This part holds the two bearings of a lead screw at the drive end of a slide. Positions are along the screw's axis from the rail's end, positive into the slide.

- Bearings: two 6000 (10 x 26 x 8 mm), outer faces at −7.2 and 33; inner rings 15.1 across, seals 22.4
- Between them a 13 mm spacer turns with the screw
- Thrust: 445 N either way, one bearing for each direction
- A sleeve of 30 mm bore covers it from 2.5 to 33.5; the sleeve's open edge rests at 2.5
- From below come two M5 screws at 7 and 20, ending 8.7 mm from the axis, and a 4 mm dowel at 13.5, ending 10 mm from it; the dowel must stay fast here
- The rail lies 16.65 mm below the axis
- Dry indoor use; 2,000 a year

Everything is round about one axis, so it is turned from 6061-T6 bar, from both ends.

A bearing seats in each end, in a 25.99 mm bore, against a shoulder facing outward. The two shoulders are 24.2 mm apart and take the thrust in opposite directions, so the seat's grip carries none of it. A recess 23 mm across and 1 mm deep in each shoulder keeps the metal off the inner ring and seal.

Between the seats the bore narrows to 15 mm, 1 mm clear of the spacer all round. That leaves a 7.5 mm wall, enough for about 6 mm of M5 thread and 5 mm of pressed dowel. All three cross holes fall in this thick part, clear of the seats.

The body is 29.94 mm across, a 0.06 mm slip fit in the sleeve. The 31.75 mm head forms the step that the sleeve's edge meets and stays 0.8 mm off the rail. It is anodised with the seats masked.

The model, in build123d:

```python
"""Bearing housing. Along z, with z = 0 at the rail's input end and +y down, toward the rail; a 6000 bearing seats in each end."""

from build123d import *

EDGE = 0.4  # lead-in chamfers
BEARING_D = 26
BEARING_W = 8
HOUSING_D, HOUSING_FROM = 31.75, -7.2
SEAT_D = BEARING_D - 0.01  # M7; the shoulders take the thrust
SLEEVE_FROM = 2.5
SLEEVE_BORE = 30
SLEEVE_PLAY = 0.06
HOUSING_TO, HOUSING_BORE, RECESS_D, RECESS_DEPTH = 33, 15, 23, 1
FIX_YS = (7, 20)
FIX_D = 5
DOWEL_Y = sum(FIX_YS) / 2
DOWEL_D = 4

head, body, seat = HOUSING_D / 2, (SLEEVE_BORE - SLEEVE_PLAY) / 2, SEAT_D / 2
front, rear = HOUSING_FROM + BEARING_W, HOUSING_TO - BEARING_W
with BuildPart() as housing:
    with BuildSketch(Plane.XZ):
        Polygon((seat + EDGE, HOUSING_FROM), (head - EDGE, HOUSING_FROM), (head, HOUSING_FROM + EDGE), (head, SLEEVE_FROM),
                (body, SLEEVE_FROM), (body, HOUSING_TO - EDGE), (body - EDGE, HOUSING_TO), (seat + EDGE, HOUSING_TO),
                (seat, HOUSING_TO - EDGE), (seat, rear), (RECESS_D / 2, rear), (RECESS_D / 2, rear - RECESS_DEPTH),
                (HOUSING_BORE / 2, rear - RECESS_DEPTH), (HOUSING_BORE / 2, front + RECESS_DEPTH), (RECESS_D / 2, front + RECESS_DEPTH),
                (RECESS_D / 2, front), (seat, front), (seat, HOUSING_FROM + EDGE), align=None)
    revolve(axis=Axis.Z)
    with BuildSketch(Plane.XZ):
        with Locations([(0, y) for y in FIX_YS]):
            Circle(FIX_D / 2)
        with Locations((0, DOWEL_Y)):
            Circle(DOWEL_D / 2)
    extrude(amount=-head, mode=Mode.SUBTRACT)

result = housing.part
```
